- Holds a 5 mm polyethylene skid plate up against steel channels under a snow vehicle, yet lets it slide.
- The plate shrinks 0.85 % against the steel at −40 °C. At the farthest fixing the travel, cold to warm, is about 14 mm.
- The plate's slots are 9.4 mm wide.
- A 4.8 mm tapping screw, head 9.1 mm across, passes through it into the channel.
- Ice and snow scrape along underneath, so little may stand proud.
- Eight a year.

If the screw clamped the plate itself, the plate couldn't shrink and would tear at its fixings. The bush takes the clamp instead. Its shank is 5.3 mm long against the 5 mm plate, so it seats on the steel and leaves the plate 0.3 mm of play.

The 9 mm shank runs in the 9.4 mm slot with 0.4 mm to spare. A 24 mm flange laps the slot by 7.3 mm on each side, where the small screw head alone would pull through. The flange is only 1.5 mm thick, to add little to what stands in the ice. The screw's head is 4 mm high and sits below it, so with the play the fixing stands up to 5.8 mm below the plate. The head meets the ice first: check it for wear at each service.

It is turned from 6061-T6 bar in one chucking, with a 5.3 mm bore for the screw and a small lead-in on the shank's end. Eight pieces justify no tool, and metal doesn't creep under the screw as a plastic bush would.

CAD program (OpenSCAD, mm):

```openscad
// Skid bush.

$fn = 96;

bore = 5.3;
outside = 9;
length = 5.3;
flange_d = 24;
flange_t = 1.5;

// Revolves a half section of corners (diameter, z) about z.
module turn(section) {
    rotate_extrude()
        polygon([for (c = section) [c[0] / 2, c[1]]]);
}

// Its flange lies under z = 0, and its shank has a lead-in.
module flanged_bush(bore, outside, length, flange_d, flange_t) {
    turn([
        [bore + 1, -flange_t],
        [flange_d, -flange_t],
        [flange_d, 0],
        [outside, 0],
        [outside, length - 0.5],
        [outside - 1, length],
        [bore, length],
        [bore, 0.5 - flange_t]
    ]);
}

flanged_bush(bore, outside, length, flange_d, flange_t);
```
